A small spacer is wanted for the slip clutch on a robot's motor shaft, 3,000 a year. It passes the clutch spring's force from the lower clutch plate to the inner ring of a ball bearing, and turns with both at up to 3,030 rpm.

Measure from the bearing's face, z = 0. The shaft is 30 mm. The bearing's inner ring is 33.8 mm across; its outer ring stands still. Around the spacer, a fixed lip with a 38 mm bore reaches from z = 0 to 1.5. The clutch plate's underside is at z = 1.99, and it is 1.21 mm thick. The friction lining on its other side spans 31 to 40 mm.

The spring presses with about 320 N. The stack's height sets that force; shims chosen at assembly, in steps of 0.05 mm, correct it by about 0.2 mm either way.

The foot may touch only the bearing's inner ring, while the clutch plate wants backing as far out as possible. So the collar is stepped: 33.4 mm across at the foot, 37 mm under the plate. The wide part clears the fixed lip by 0.5 mm all round and supports most of the lining's width.

Stress does not matter. 320 N on the foot's 136 mm² is 2.4 MPa. Length does, because it adds to the stack that sets the spring, so both faces are turned. Stainless 303 cuts freely and needs no coating that would change the 1.99 mm.

The bore is 30.1 mm and slips over the shaft; a 0.3 mm chamfer at the foot leads it on. It is turned from tube, since most of a solid bar would become chips.

The part in OpenSCAD (millimetres):

```openscad
// Large brake collar. The bearing's face, z = 0 in the brief, lies at z = 6.5 here.

$fn = 96;

bearing_width = 7;
bearing_z = -0.5;
star_z = 10.2;
lining = 0.5;
clutch_plate = 1.21;
clutch_foot = star_z - lining - clutch_plate;

journal = 30;

foot = bearing_z + bearing_width;
bore_r = (journal + 0.1) / 2;
foot_r = (journal + 3.4) / 2;
flange_r = (journal + 7) / 2;
flange_thick = 1.2;
chamfer = 0.3;

module brake_collar() {
    rotate_extrude()
        polygon([
            [bore_r, foot + chamfer],
            [bore_r + chamfer, foot],
            [foot_r, foot],
            [foot_r, clutch_foot - flange_thick],
            [flange_r, clutch_foot - flange_thick],
            [flange_r, clutch_foot],
            [bore_r, clutch_foot]
        ]);
}

brake_collar();
```
